A robot's lower arm is a hollow casting with its wiring inside. Its outer face has openings for assembly, and these need a cover that also leads the main cable in and out.

Datum: the shoulder axis in the arm's flat outer face; x along the arm, z outward.

- Openings to cover: 170 mm round at x = 0, 108 x 48 at x = 246, y = -7, and 48 round at x = 580, y = -7.
- The flat reaches from about y = -110 to 110 at x = 0, -95 to 83 at x = 150, -86 to 68 at x = 355, -76 to 59 at x = 520 and -67 to 60 at x = 670.
- M5 threads at (-66, ±66), (150, -78), (150, 66), (410, -64), (410, 47), (655, -51), (655, 44), under a 0.8 mm gasket.
- A 22 mm cable enters on the shoulder axis and leaves along x at y = -4, z = 24, each through an M32 x 1.5 fitting.
- In between, the cable dips through the 170 mm opening until its middle is 33 mm below the flat, and comes back up through the next opening to a clamp on the flat at x = 332, y = -7. The clamp is 30 mm long, 50 wide and 36 high.
- It swings with the arm and gets knocked by fixtures.
- 240 a year.

The cover must be long, tapered, tight on a gasket and able to take a knock. Folded sheet would need welded corners to follow the taper, so I cast it in sand in A356 and face the rim in one cut.

It is 780 mm long and stands about 57 mm off the arm, which clears the cable's clamp by 17 mm. That height alone would bend the cable to about R 33 as it turns from the shoulder axis into the arm's direction. Because it dips through the 170 mm opening it turns at about R 75. That is only 3.4 times its thickness, and the cable also twists there as the arm swings, so the one chosen must allow both together. Walls are 4.5 mm. Where the two M32 fittings screw in, the casting thickens so that their threads hold, to 11 mm on top and about 11.5 mm at the end, and the upper one gets a spot face for its seal.

The thick place at the end runs across its whole width. The end is faced 2 mm down, which would leave a plain 4.5 mm wall only 2.5 mm thick, too thin for a cover that gets knocked. At 9.5 mm it would hold the thread, but would only graze the bosses of the last two screws and leave slivers of sand behind them. The 2 mm more joins it to both.

The eight screws stand in bosses. Their heads sit only 10 mm above the rim, deep in the cover's flanks, so short M5 screws do and no head sticks out to catch. Only the two fittings stand proud, by about 25 mm. The outside is drafted and rounded.

The part in FreeCAD (millimetres):

```python
"""Harness cover. x and y are the brief's, but z = 0 lies 50 mm behind the arm: the cover's rim is at z = 165."""

import math

import FreeCAD as App
import Part
from FreeCAD import Vector

CLEAR = {3: 3.4, 4: 4.5, 5: 5.5, 6: 6.6, 8: 9, 10: 11, 12: 13.5, 16: 18}
HEAD = {3: 5.5, 4: 7, 5: 8.5, 6: 10, 8: 13, 10: 16, 12: 18, 16: 24}  # ISO 4762


def post(at, z0, z1, d0, d1):
    """A drafted round boss, d0 across at z0 and d1 at z1."""
    return Part.makeCone(d0 / 2, d1 / 2, z1 - z0, Vector(*at, z0))


def panel(w, h, at, z):
    """A rectangular outline around at, at height z."""
    points = [Vector(at[0] + i * w / 2, at[1] + j * h / 2, z) for i, j in ((1, 1), (-1, 1), (-1, -1), (1, -1))]
    return Part.makePolygon(points + points[:1])


def spline(points, start, end):
    """A cubic through the points at parameters 0, 1, 2..., with start and end as its end derivatives."""
    first, last = points[0] + start * (1 / 3), points[-1] - end * (1 / 3)
    poles = [p * 12 for p in points[1:-1]]
    poles[0] = poles[0] - first * 3
    poles[-1] = poles[-1] - last * 3
    n = len(poles)
    diagonal = [7.0] + [8.0] * (n - 2) + [7.0]
    for i in range(1, n):
        f = 2 / diagonal[i - 1]
        diagonal[i] -= 2 * f
        poles[i] = poles[i] - poles[i - 1] * f
    poles[-1] = poles[-1] * (1 / diagonal[-1])
    for i in range(n - 2, -1, -1):
        poles[i] = (poles[i] - poles[i + 1] * 2) * (1 / diagonal[i])
    curve = Part.BSplineCurve()
    curve.buildFromPolesMultsKnots(
        [points[0], first] + poles + [last, points[-1]],
        [4] + [1] * n + [4],
        [float(k) for k in range(n + 2)],
        False,
        3,
    )
    return curve.toShape()


def section(x, y0, y1, z1, n, mid, slope):
    """The outline across X at x: y0 to y1 wide at height mid, and up to z1. n: 2 an ellipse, 3 full, 6 nearly square. The sides lean in from mid by slope, the draft."""
    y, half, high = (y0 + y1) / 2, (y1 - y0) / 2, z1 - mid
    lean = min(slope * high, 0.6 * half)
    fine = []
    for k in range(401):
        t = k * math.pi / 400
        r = abs(math.sin(t)) ** (2 / n) if 0 < k < 400 else 0
        across = math.copysign(abs(math.cos(t)) ** (2 / n), math.cos(t))
        fine.append(Vector(x, y + (half - lean * r) * across, mid + high * r))
    run = [0]
    for a, b in zip(fine, fine[1:]):
        run.append(run[-1] + (b - a).Length)
    points = [fine[0]]
    for k in range(1, 12):
        s = run[-1] * k / 12
        i = max(j for j in range(400) if run[j] <= s)
        points.append(fine[i] + (fine[i + 1] - fine[i]) * ((s - run[i]) / (run[i + 1] - run[i])))
    points.append(fine[-1])
    speed = run[-1] / 12 / math.hypot(lean, high)
    top = spline(points, Vector(0, -lean, high) * speed, Vector(0, -lean, -high) * speed)
    return Part.Wire([top, Part.makeLine(Vector(x, y0, mid), Vector(x, y1, mid))])


def rounded(s, depth, how):
    """Rows that close the end s over depth: a barrel about "z" (which narrows at its tip, for draft), or "flat" with an edge of that radius."""
    x, y0, y1, z1, n, mid = s
    y, out = (y0 + y1) / 2, []
    for f in (0.12, 0.2, 0.3, 0.4, 0.5, 0.6, 0.7, 0.8, 0.87, 0.93, 0.97, 0.99, 1):
        fy, fz = {"z": (f, 1 - (1 - f) ** 4 * 1.3), "flat": (1, 1)}[how]
        edge = abs(depth) * (1 - f) * (how == "flat")
        out.append((x + depth * (1 - math.sqrt(1 - f * f)), y + (y0 - y) * fy + edge, y + (y1 - y) * fy - edge, mid + (z1 - mid) * fz - edge, n, mid))
    return out


def even(rows):
    """Rows at even steps, on curves that pass through the given ones and never overshoot them: a loft through uneven sections bulges."""
    steps = [math.hypot(b[0] - a[0], max(abs(v - u) for u, v in zip(a[1:4], b[1:4]))) for a, b in zip(rows, rows[1:])]
    rates = [[(v - u) / h for u, v in zip(a, b)] for a, b, h in zip(rows, rows[1:], steps)]
    slopes = [rates[0], *([2 * p * q / (p + q) if p * q > 0 else 0 for p, q in zip(a, b)] for a, b in zip(rates, rates[1:])), rates[-1]]
    out, count = [], min(max(round(sum(steps) / 15), 20), 40)
    for i in range(count):
        s, k = i * sum(steps) / (count - 1), 0
        while k < len(steps) - 1 and s > steps[k]:
            s, k = s - steps[k], k + 1
        t, h = s / steps[k], steps[k]
        out.append([(1 + 2 * t) * (1 - t) ** 2 * a + t * (1 - t) ** 2 * h * p + t * t * (3 - 2 * t) * b + t * t * (t - 1) * h * q for a, b, p, q in zip(rows[k], rows[k + 1], slopes[k], slopes[k + 1])])
    return out


def laid(rows, wall, start, end):
    if wall:
        inner = []
        for k, r in enumerate(rows):
            a, b = rows[max(k - 1, 0)], rows[min(k + 1, len(rows) - 1)]
            moved = [r[i] + way * wall * math.hypot(1, (b[i] - a[i]) / (b[0] - a[0])) for i, way in ((1, 1), (2, -1), (3, -1))]
            inner.append((r[0], *moved, *r[4:]))
        rows = inner
    first = (rows[0][0] + wall, *rows[0][1:])
    last = (rows[-1][0] - wall, *rows[-1][1:])
    head = rounded(first, max(start[0] - wall, 1), start[1])
    tail = rounded(last, -max(end[0] - wall, 1), end[1])
    return even(head + rows[1:-1] + tail[::-1])


def body(rows, wall=0.0, start=None, end=None, draft=1.5):
    """A smooth solid along X through rows (x, y0, y1, z1, n, mid), above mid.
    start, end: (depth, "z" or "flat") closes that end inside the first or last x, round or with an edge radius, and the next row lies further in than depth.
    With wall: the room inside, which reaches 1 past mid, so that a half shell is the one less the other."""
    rows = [(*r[:5], r[5] - bool(wall)) for r in laid(rows, wall, start, end)]
    sections = []
    for k, r in enumerate(rows):
        a, b = rows[max(k - 1, 0)], rows[min(k + 1, len(rows) - 1)]
        steep = min(math.hypot(1, max(abs(b[1] - a[1]), abs(b[2] - a[2])) / (b[0] - a[0])), 4)
        sections.append(section(*r, math.tan(math.radians(draft)) * steep))
    return Part.makeLoft(sections, True, False, False, 8)


ARM_BACK = 165
COVER_ROWS = [(-106, -106, 106, 222, 4.5, 162), (12, -105, 105, 222, 4.5, 162), (150, -92, 80, 222, 4.5, 162), (355, -81, 63, 222, 4.5, 162), (520, -71, 55, 222, 4.5, 162), (676, -63, 56, 222, 4.5, 162)]
COVER_SCREWS = [(-66, -66), (-66, 66), (150, -78), (150, 66), (410, -64), (410, 47), (655, -51), (655, 44)]
COVER_WALL, COVER_SEAT = 4.5, 10
GLAND_THREAD = 32
GLAND_SEAT = 42
COVER_OUTLET = (-4, 189)

harness_cover_skin = body(COVER_ROWS, start=(106, "z"), end=(10, "flat"))

room = body(COVER_ROWS, COVER_WALL, start=(106, "z"), end=(10, "flat"))
bosses = [post(p, 150, 226, 21, 25) for p in COVER_SCREWS]
# the outlet's pad backs the whole faced end, and runs into the last two bosses
pad_at = (COVER_ROWS[-1][0] + 7, COVER_OUTLET[0])
taper = 2 * 80 * math.tan(math.radians(2))
pad = Part.makeLoft([panel(44 - taper, 120 - taper, pad_at, 150), panel(44, 120, pad_at, 230)], True, True)
harness_cover_room = room.cut(bosses + [post((0, 0), 209, 229, 48, 56), pad])

COVER_TOP = COVER_ROWS[0][3] - 2
COVER_END = COVER_ROWS[-1][0] - 2

cover = harness_cover_skin.cut(harness_cover_room)
cover = cover.common(Part.makeBox(COVER_END + 200, 400, 100, Vector(-200, -200, ARM_BACK)))

holes = []
for x, y in COVER_SCREWS:
    holes.append(Part.makeCylinder(CLEAR[5] / 2, 70, Vector(x, y, ARM_BACK)))
    holes.append(Part.makeCylinder((HEAD[5] + 1.5) / 2, 70 - COVER_SEAT, Vector(x, y, ARM_BACK + COVER_SEAT)))
holes.append(Part.makeCylinder(GLAND_SEAT / 2, 4, Vector(0, 0, COVER_TOP)))
holes.append(Part.makeCylinder(GLAND_THREAD / 2, 18, Vector(0, 0, COVER_TOP - 18)))
holes.append(Part.makeCylinder(GLAND_THREAD / 2, 18, Vector(COVER_END - 18, *COVER_OUTLET), Vector(1, 0, 0)))

result = cover.cut(holes)
Part.show(result)
```
